The post holds up a robot's tilting touch screen and forms the fixed half of its friction hinge. Datum: the tilt axis, level, left to right.

Below, it stands on a plate 66 mm under the axis, held by four M5 screws on a 20 mm square that reach 11 mm in. Left and right, friction washers of 28 mm press on it with 370 N, their faces 32 mm apart. On the axis each side takes a bush, 8 mm in diameter and 1.5 deep, with an M5 screw reaching 7 mm further. An M4 stop screw with 8 mm of thread sits 17.5 mm below the axis on each side.

A 6 mm cable with a USB-C plug, at most 12.4 × 6.5 mm, comes up through the middle and crosses to the head, which swings 40° back and 15° forward. It must not chafe. A guest's push is at most 75 N, 200 mm above the axis. Build rate: 1,000 a year.

Strength hardly matters here: 75 N × 266 mm = 20 N m at the foot gives about 4 MPa. The washers and the plug set the size. I mill the post from 6061 bar, 32 mm square, with its top rounded at 16 mm about the axis so that the 28 mm washers bear all round. It is anodised black.

A 15 mm bore passes the plug, which is 14 mm from corner to corner, and still leaves 7 mm of thread for each pivot screw beyond its 8 mm pilot. The foot's threads are 13 mm deep. One M4 hole straight through serves both stop screws.

The cable has to swing with the head, so a notch 12 mm wide crosses the top. It runs over two round saddles of 5 mm radius that end 2 mm below the axis. The cable bends close to the tilt axis, and on its way it bends over the bore's edge: the bore cuts each saddle 4.25 mm from its middle, and left plain, the cut would have a corner of 148° there, which can chafe the cable when the head tilts back. So this edge is rounded to 2 mm on both saddles, and smoothed before the post is anodised.

The part in FreeCAD (millimetres):

```python
"""Neck post. Its origin lies on the tilt axis."""

import FreeCAD as App
import Part
from FreeCAD import Vector

PITCH = {3: 0.5, 4: 0.7, 5: 0.8, 6: 1.0, 10: 1.5}
NECK_PLATE_Z = 756
NECK_PLATE = (204, 52, 5)
TILT_Z = 827
NECK_W, NECK_D, NECK_BORE, NECK_MOUTH, NECK_SCREWS, NECK_THREAD, NECK_DRILL = 32, 32, 15, 19, (20, 20), 13, 16  # the bore passes the cable's USB-C plug
NOTCH_W, NOTCH_R, SADDLE_R, SADDLE_Y, SADDLE_Z = 12, 5, 5, (NECK_D + NECK_BORE) / 4, -7  # the cable swings in a notch across the post's top, over two round saddles
BORE_EDGE_R = 2  # where the bore cuts the saddles
NECK_Z = NECK_PLATE_Z + NECK_PLATE[2]
STOP_R = 17.5
STOP_THREAD = (4, 8)
PIVOT_D = 8
PIVOT_PILOT = 1.5


def grid(size, at=(0, 0)):
    """The four corners of a rectangle of that size."""
    return [(at[0] + i * size[0] / 2, at[1] + j * size[1] / 2) for i in (-1, 1) for j in (-1, 1)]


def blind_thread(d, thread, drill):
    """A blind tapped hole along -z, with its lead-in and the drill's point."""
    core = (d - PITCH[d]) / 2
    points = [(0, 0), (0, -drill - 0.6 * core), (core, -drill), (core, -thread), (d / 2, -thread), (d / 2, -0.2), (d / 2 + 0.2, 0), (0, 0)]
    profile = Part.Face(Part.makePolygon([Vector(x, 0, z) for x, z in points]))
    return profile.revolve(Vector(0, 0, 0), Vector(0, 0, 1), 360)


def cable_notch():
    """The room in which the head's cable swings out of the neck's bore."""
    x, top = -NOTCH_W / 2, SADDLE_Z + NECK_D
    edges = []
    start = Vector(x, -NECK_D, SADDLE_Z)
    for y in (-SADDLE_Y, SADDLE_Y):
        near = Vector(x, y - SADDLE_R, SADDLE_Z)
        far = Vector(x, y + SADDLE_R, SADDLE_Z)
        edges.append(Part.LineSegment(start, near).toShape())
        edges.append(Part.Arc(near, Vector(x, y, SADDLE_Z + SADDLE_R), far).toShape())
        start = far
    outline = [start, Vector(x, NECK_D, SADDLE_Z), Vector(x, NECK_D, top), Vector(x, -NECK_D, top), Vector(x, -NECK_D, SADDLE_Z)]
    edges += [Part.LineSegment(a, b).toShape() for a, b in zip(outline, outline[1:])]
    notch = Part.Face(Part.Wire(edges)).extrude(Vector(NOTCH_W, 0, 0))
    return notch.makeFillet(NOTCH_R, [e for e in notch.Edges if isinstance(e.Curve, Part.Circle)])


foot = NECK_Z - TILT_Z
x, r = -NECK_W / 2, NECK_D / 2
sides = Part.makePolygon([Vector(x, -r, 0), Vector(x, -r, foot), Vector(x, r, foot), Vector(x, r, 0)])
crown = Part.Arc(Vector(x, r, 0), Vector(x, 0, r), Vector(x, -r, 0)).toShape()
post = Part.Face(Part.Wire(sides.Edges + [crown])).extrude(Vector(NECK_W, 0, 0))

# the head's cable runs up here
mouth_depth = (NECK_MOUTH - NECK_BORE) / 2
post = post.cut(Part.makeCylinder(NECK_BORE / 2, NECK_D / 2 - foot + 2, Vector(0, 0, foot - 1)))
post = post.cut(Part.makeCone(NECK_BORE / 2, NECK_MOUTH / 2 + 1, mouth_depth + 1, Vector(0, 0, NECK_D / 2 - mouth_depth)))
post = post.cut(cable_notch()).removeSplitter()

saddle_edges = []
for side in (-1, 1):
    point = Part.Vertex(0, side * NECK_BORE / 2, SADDLE_Z + SADDLE_R / 2)
    saddle_edges.append(min(post.Edges, key=lambda e: e.distToShape(point)[0]))
post = post.makeFillet(BORE_EDGE_R, saddle_edges)  # the cable bends over these edges; they are smoothed before anodising

for x, y in grid(NECK_SCREWS):
    screw = blind_thread(5, NECK_THREAD, NECK_DRILL)
    screw.Placement = App.Placement(Vector(x, y, foot), App.Rotation(Vector(1, 0, 0), 180))
    post = post.cut(screw)

for side in (-1, 1):
    start, inward = Vector(side * NECK_W / 2, 0, 0), Vector(-side, 0, 0)
    post = post.cut(Part.makeCylinder(5 / 2, NECK_W / 2, start, inward))
    post = post.cut(Part.makeCylinder(PIVOT_D / 2, PIVOT_PILOT, start, inward))

# tapped, for both stop pins
post = post.cut(Part.makeCylinder(STOP_THREAD[0] / 2, NECK_W + 2, Vector(-NECK_W / 2 - 1, 0, -STOP_R), Vector(1, 0, 0)))

result = post.removeSplitter()
Part.show(result)
```
